Each jaw of a roller gripper has two hook plates, one at each end, and a single lever in the middle that shuts it. A cross piece on the pivot axis joins all three.

1. The hook plates' inner faces are 468 mm apart. Round the pivot the plates reach 50 mm each way.
2. The lever, 20 mm thick with a foot 38 mm wide, is welded on top at mid-length. Its height is cut to suit.
3. The roller pushes the jaw open with 1.7 kN, 290 mm from the pivot axis. The lever resists with 3.6 kN.
4. Pivot screws, 16 mm in diameter, poke 2 mm through the hook plates on the axis.
5. The jaw must not wind up: the toggle that locks it, with a link 120 mm long, stands only 5 mm past dead centre. The roller's push drives it further that way, against a stop.

Eight a year, indoors.

Twist is the issue. The roller's push makes 1.7 × 0.29 = 0.5 kNm, and half of it runs from the lever to each hook. An open section would wind up; a closed tube hardly does. In 70 × 70 × 8, each half turns so little that the pad moves about 0.1 mm. That is not small beside what the toggle has in hand: 5 mm past centre is worth only 5² / (2 × 120) = 0.1 mm at the lever's pin, or 0.2 mm at the pad. But the tube twists between lever and hooks, which doesn't shift the toggle, and the roller's push holds the toggle against its stop.

Bending is mild too: 3.6 kN in the middle of 468 mm gives some 13 MPa.

The size also suits the welds. Between its rounded corners the tube's top, as drawn, is flat for 38 mm, exactly the lever's foot. Cold-formed tube may come rounder: corners of 24 mm leave a flat of 22 mm and gaps of up to 1.4 mm under the foot's edges, so make the fillets there 1.4 mm bigger. Grinding the foot hollow to fit would lower the lever's pin. At the ends 15 mm of hook plate remain all round for a fillet. The hollow middle leaves room for the screw tips.

S355 tube, sawn square to 468 mm. Both cuts must be true, since they set the hook plates parallel.

CAD program (FreeCAD, mm):

```python
"""Jaw tube."""

import FreeCAD as App
import Part
from FreeCAD import Vector

FLANGE_T = 20
SLIDE_L = 560
HEAD_IN = SLIDE_L / 2 - FLANGE_T
JAW_PLAY = 1
BUSH_FLANGE_T = 5
JAW_OUT = HEAD_IN - BUSH_FLANGE_T - JAW_PLAY
JAW_T = 20
JAW_TUBE_W = 70
JAW_TUBE_H = 70
JAW_TUBE_WALL = 8
JAW_TUBE_LENGTH = 2 * (JAW_OUT - JAW_T)


def rounded_bar(w, h, length, radius):
    """Solid bar along x with its long edges rounded."""
    bar = Part.makeBox(length, w, h, Vector(0, -w / 2, -h / 2))
    long_edges = [e for e in bar.Edges if e.BoundBox.XLength > length / 2]
    return bar.makeFillet(radius, long_edges)


def tube(w, h, wall, length):
    """Cold-formed tube along x."""
    outer = rounded_bar(w, h, length, 2 * wall)
    inner = rounded_bar(w - 2 * wall, h - 2 * wall, length, wall)
    return outer.cut(inner)


result = tube(JAW_TUBE_W, JAW_TUBE_H, JAW_TUBE_WALL, JAW_TUBE_LENGTH)
Part.show(result)
```
